The robot's nose has an opening for a depth camera, and it needs a pane. The opening is 82 × 32 mm with 2 mm corners, in a flat steel wall 1.2 mm thick. Its centre is the datum.

The camera's front face is 4.8 mm behind the wall's inner face, with lenses on the centre line and 26 mm to each side of it. Nothing may touch the camera. The pane must not stand proud outside, where bed wheels and shoes hit the nose and cleaners wipe it every day. Seen from outside, the camera should not be obvious, but its visible and infrared light must pass.

The wall is flat and free for at least 60 mm beyond the opening on both sides and 12 mm above. Below, the chassis plate leaves 5 mm. One per robot, 200 a year.

Shoes and bed wheels decide the material: polycarbonate dents where acrylic of the same thickness would crack. A tinted sheet hides the camera. Its infrared transmission has to be confirmed with the camera running.

The pane goes behind the wall, so the steel edge takes the scrapes and nothing stands proud. It is 90 × 40 mm, which gives a 4 mm lap all round for the bond and stays 1 mm above the chassis plate. The corners have a 3 mm radius.

At 1.5 mm thick it leaves 4.8 − 1.5 = 3.3 mm to the camera, room for the pane to flex under a kick. A 3 mm pane would leave 1.8, but it is 2³ = 8 times as stiff in bending and would take a harder kick before it touched. So the room alone does not settle the thickness: the 1.5 mm pane has to be kicked in a trial, bonded in its wall. If it flexes by 3.3 mm, 3 mm sheet of the same outline takes its place, once it has taken the same kick without flexing by 1.8 mm and the camera has been run behind it, as the same tint passes less light at twice the thickness.

It is laser cut from sheet. The cut edge of polycarbonate discolours, but here it lies hidden behind the steel.

The part in FreeCAD (millimetres):

```python
"""Camera window."""

import FreeCAD as App
import Part
from FreeCAD import Vector

WINDOW_W = 82
WINDOW_H = 32
PANE_T, PANE_LAP = 1.5, 4

w = WINDOW_W + 2 * PANE_LAP
h = WINDOW_H + 2 * PANE_LAP
t = PANE_T
r = 3

pane = Part.makeBox(w, h, t, Vector(-w / 2, -h / 2, 0))
corners = [e for e in pane.Edges
           if abs(e.Vertexes[0].Z - e.Vertexes[-1].Z) > t / 2]

result = pane.makeFillet(r, corners)
Part.show(result)
```
